Where two links of a robot arm are clamped together, the clamp and its screws lie in an open groove round the arm. We need a cover for that groove, to keep spatter and dust off the clamp and fingers out of it. There are three on each arm, 4,500 a year.

Datum: the arm's axis and the middle of the groove. The groove is 12 mm wide between shoulders of Ø150. In it sits the clamp, Ø147.4 and 11 mm wide, in two halves with 2 mm slits between them and openings for its screws. At two of the three places one shoulder belongs to the next link, which turns past the groove at up to 20 rpm.

The cover must stay put by itself, and come off by hand without tools when the clamp has to be opened. It may stand up to 2 mm proud of the shoulders.

A closed rubber band does this without any fastener. It is compression moulded in NBR, a simple ring in a simple mould.

Its bore is Ø145.6, so on the Ø147.4 clamp it is stretched by 1.2 % and grips. To pass the Ø150 shoulder it stretches by 3 %, which hands can manage. The fitter slides it onto the link before the joint is closed, then rolls it into place.

It is 11.4 ± 0.2 mm wide, which leaves 0.2 to 0.4 mm to each shoulder and still covers the 11 mm clamp. A moulded width varies by about 0.2 mm either way, so with a nominal gap of only 0.1 mm a side the widest rings would fill the groove and rub on the turning shoulder. At 2.4 mm thick it bridges the slits and screw openings of the clamp, and stands about 1 mm proud of the arm. The outer edges are rounded by 0.5 mm.

The model, in CadQuery:

```python
"""Large flat ring."""

import cadquery as cq

RING_SEAT, RING_THICK, RING_GRIP = 1.3, 1.5, 0.9

r, band = 75, 12

seat, half = r - RING_SEAT, band / 2 - 0.3  # clear of the turning shoulder, though a moulded width varies by 0.2 either way

result = (
    cq.Workplane("XY")
    .circle(seat + RING_THICK)
    .circle(seat - RING_GRIP)
    .extrude(half, both=True)
    .edges(cq.selectors.RadiusNthSelector(-1))
    .fillet(0.5)
)
```
